In the detachable outer wing panel there is a rib just inboard of the aileron. It steadies the dowel that stops the panel from twisting, and closes the end of the aileron's bay. Measure y aft of the wing's root leading edge and z above the chord plane, in mm.

Here the section starts at y 5 and has a 277 chord, 14% thick with 3.6% camber, under 1.1 skins. It must hold:
- the spar, 18 diameter at (115, 9.5);
- the dowel, 11.8 diameter at (195, 8.5), loaded with no more than 50 N.

Three upright webs, 1.5 thick and as deep as the wing, cross it at y 62, 100 and 150. A 1 mm strip lines the nose to 9 behind the leading edge. The aileron's 2 mm hinge wire passes at (220, 6) and mustn't touch. Two thin cables pass near y 170.

120 a year; the panel sees -30 °C and summer sun.

Fifty newtons on the dowel's hole is 50 / (12 x 3) = 1.4 MPa, so 3 mm plywood is ample. It is cut by laser, which gives the section's curve and every hole in one pass. The rib is flat and has no hand, so it serves both wings.

The spar gets an 18.2 mm hole and the dowel a 12 mm one, both with 0.1 mm of glue all round. The hinge wire passes a 6 mm hole, which leaves 2 mm on every side.

The webs run through unbroken. Rib and web are halved: slots 1.7 mm wide are open from the top down to mid-height, and the webs drop in from above.

The nose is stepped back for the lining strip. At the rear the rib stops 18 mm short of the trailing edge, where the wing gets too thin for it, but still closes most of the bay's end. Four round holes of 16 to 27 mm save weight, and the one at y 170 passes the cables.

The part in FreeCAD (millimetres):

```python
"""Dowel rib, drawn flat: x here is the wing's y (aft), y is the wing's z (up), and the thickness runs along z from 0."""

import math
import FreeCAD as App
import Part
from FreeCAD import Vector

BOND = 0.1  # glue line, and half of each open seam
SEAM = 0.09  # half of a glued seam between formed shells
PLY = 3
CHORD = 283
JOINT_X = 574
TIP_X = 1494
LE_SWEEP, LE_CURVE, TE_CURVE = 46, 82, 43  # how far the outer panel's edges close in toward the tip
WING_THICK, WING_CAMBER = 0.14, 0.036  # four-digit section
SKIN = 1.1
RIB_INSET, STRIP_INSET = SKIN + 2 * SEAM, SKIN + 1.5 * BOND
OUTER_SPAR = (115, 9.5)
REAR_SPAR = (195, 8.5)
OUTER_SLEEVE_D = 18
REAR_SLEEVE_D = 14
WEB_T = 1.5
STRIP_T = 1
NOSE_LAP = 9
SLOT_PLAY = 0.2


def curve(points):
    spline = Part.BSplineCurve()
    spline.interpolate(Points=points, Parameters=[float(k) for k in range(len(points))])
    return spline.toShape()


def closed(*runs):
    """Curves through runs of points, each tied to the next by a straight edge."""
    edges = []
    for run, following in zip(runs, runs[1:] + runs[:1]):
        edges.append(curve(run))
        edges.append(Part.LineSegment(run[-1], following[0]).toShape())
    return Part.Wire(edges)


def steps(a, b, count):
    return [a + (b - a) * k / count for k in range(count + 1)]


def crest(u):
    """1 where a section is thickest, falling to 0 toward both edges."""
    return math.exp(-((abs(u) - 0.58) / 0.15) ** 2)


class Foil:
    """A four-digit aerofoil with a blunt trailing edge, in (y, z)."""

    def __init__(self, le, te, thick, camber, edge):
        self.le = le
        self.te = te
        self.thick = thick
        self.camber = camber
        self.edge = edge

    def point(self, u, inset=0):
        """u runs from -1 at the lower trailing edge, through 0 at the nose, to 1."""
        if inset:
            way = self.point(u + 1e-4) - self.point(u - 1e-4)
            way.normalize()
            return self.point(u) + Vector(way.y, -way.x, 0) * inset
        s, chord = u * u, self.te - self.le
        half = 5 * self.thick * chord * (0.2969 * abs(u) - 0.126 * s - 0.3516 * s ** 2 + 0.2843 * s ** 3 - 0.1036 * s ** 4) + self.edge * s
        arch = self.camber * chord * (1 - ((s - 0.4) / (0.4 if s < 0.4 else 0.6)) ** 2)
        return Vector(self.le + chord * s, arch + math.copysign(half, u), 0)

    def u(self, y):
        return math.sqrt((y - self.le) / (self.te - self.le))

    def height(self, y, side=1):
        return self.point(side * self.u(y)).y

    def middle(self, y):
        return (self.height(y) + self.height(y, -1)) / 2

    def depth(self, y):
        return self.height(y) - self.height(y, -1)

    def outline(self, inset, end, relief):
        """From the upper rear end round the nose to the lower one; relief is room for glue at the crests."""
        last = self.u(end)
        points = [self.point(u, inset + relief * crest(u)) for u in steps(last, -last, 28)]
        points[0].x = points[-1].x = end
        return points

    def nose(self, inset, lap):
        """Round the leading edge, as far as lap behind it."""
        last = self.u(self.le + lap)
        return [self.point(u, inset) for u in steps(last, -last, 8)]


def wing_foil(x):
    s = max(x - JOINT_X, 0) / (TIP_X - JOINT_X)
    return Foil(LE_SWEEP * s + LE_CURVE * s ** 5.5, CHORD - TE_CURVE * s * s, WING_THICK, WING_CAMBER, SKIN + SEAM)


AILERON_ENDS = (680, 1270)
HINGE_Y = 220
OUTER_WEBS = (62, 100, 150)  # y
OUTER_HOLE = (OUTER_SPAR, OUTER_SLEEVE_D + 2 * BOND)
DOWEL_HOLE = (REAR_SPAR, REAR_SLEEVE_D - 2)


def rib(x, holes, lights, webs):
    """The rib whose inner face is at x. lights: where it is lightened, which also lets cables through; webs: where it is halved from above."""
    foil = wing_foil(x + PLY)
    web = Part.Face(closed(foil.outline(RIB_INSET, foil.te - 18, BOND))).extrude(Vector(0, 0, PLY))
    cuts = []
    for (y, z), d in holes:
        cuts.append(Part.makeCylinder(d / 2, PLY + 2, Vector(y, z, -1)))
    for y in lights:
        r = min([round(foil.depth(y) - 12) / 2, *(abs(y - other) - 5 for other in webs)])
        cuts.append(Part.makeCylinder(r, PLY + 2, Vector(y, foil.middle(y), -1)))
    for y in webs:
        width = WEB_T + SLOT_PLAY
        cuts.append(Part.makeBox(width, foil.depth(y), PLY + 2, Vector(y - width / 2, foil.middle(y) - BOND, -1)))
    # for the nose strip
    step = Part.Face(closed(foil.nose(STRIP_INSET + STRIP_T + BOND, NOSE_LAP + 1), foil.nose(0, NOSE_LAP + 1)[::-1]))
    cuts.append(step.translated(Vector(0, 0, -1)).extrude(Vector(0, 0, PLY + 2)))
    return web.cut(cuts)


def wire_hole(x, d):
    start, stop = AILERON_ENDS
    a, b = (wing_foil(end).middle(HINGE_Y) for end in AILERON_ENDS)
    return (HINGE_Y, a + (b - a) * (x + PLY / 2 - start) / (stop - start)), d


END_RIB_X = AILERON_ENDS[0] - PLY - BOND

result = rib(END_RIB_X, [OUTER_HOLE, DOWEL_HOLE, wire_hole(END_RIB_X, 6)], [42, 81, 137, 170], OUTER_WEBS)
Part.show(result)
```
